The tip spacing of a hand-held 12-channel pipette is changed by pulling a rod out of the heel of its case or pushing it back. This part is what the fingers hold.

- Rod: 3 mm across. At the closest spacing its end stands 5.9 mm out of the heel, and it comes out a further 49.5 mm. The end has an M1.6 thread 4.8 mm deep.
- Force: 3 to 10 N in both directions while adjusting, and a pull of 30 N when the rod is against its stop.
- Two fingertips must be able to pull it without slipping off.
- It must not touch the heel at the closest spacing.
- Room: the sole lies 9.2 mm below the rod's axis, and storage leaves 28 mm behind the heel.
- It is wiped with 70% ethanol.
- Quantity: 2,000 a year.

Fingertips need an edge to pull on, so a 12.5 mm rim stands 3.5 mm proud of a 5.5 mm neck all round. A 3.2 mm radius joins the two and gives the fingertips a rounded seat.

The rod enters a 3.1 mm socket, 2.5 mm deep. That puts the knob's inner face 3.4 mm from the heel at the closest spacing. An M1.6 x 8 screw clamps a 4.1 mm thick web against the rod's end and reaches 3.9 mm into its thread. The head is sunk 1.4 mm, out of the fingers' way. At 30 N it presses on the web with 5.5 MPa (30 N / 5.5 mm² under a 3.2 mm head), which is little for acetal.

Acetal also stands the ethanol. The knob is injection moulded and parts at the widest circle of its rim, so both halves of the mould draw straight off without slides.

The model, in build123d:

```python
"""Knob, on the rod's axis: z = 0 is its inner face, and z runs away from the heel.

ROD_END_Y and KNOB_Y are measured along the rod from a plane 0.6 mm inside the heel's surface, and are negative outward.
"""

from build123d import *

ROD_D = 3
ROD_END_Y = -6.5
KNOB_D, KNOB_NECK, KNOB_L, KNOB_RIM, KNOB_Y = 12.5, 5.5, 8, 6.3, -4
KNOB_SEAT = 1.4

socket, rim = KNOB_Y - ROD_END_Y, KNOB_RIM
with BuildPart() as knob:
    with BuildSketch(Plane.XZ):
        with BuildLine():
            Polyline((1.75, KNOB_L), (1.75, KNOB_L - KNOB_SEAT), (0.9, KNOB_L - KNOB_SEAT), (0.9, socket), (ROD_D / 2 + 0.05, socket), (ROD_D / 2 + 0.05, 0), (KNOB_NECK / 2 - 0.1, 0), (KNOB_NECK / 2, 2))
            RadiusArc((KNOB_NECK / 2, 2), (KNOB_D / 2 - 1.2, rim - 1.5), 3.2)
            ThreePointArc((KNOB_D / 2 - 1.2, rim - 1.5), (KNOB_D / 2, rim), (KNOB_D / 2 - 1.2, rim + 1.5))
            Line((KNOB_D / 2 - 1.2, rim + 1.5), (1.75, KNOB_L))
        make_face()
    revolve(axis=Axis.Z)

result = knob.part
```
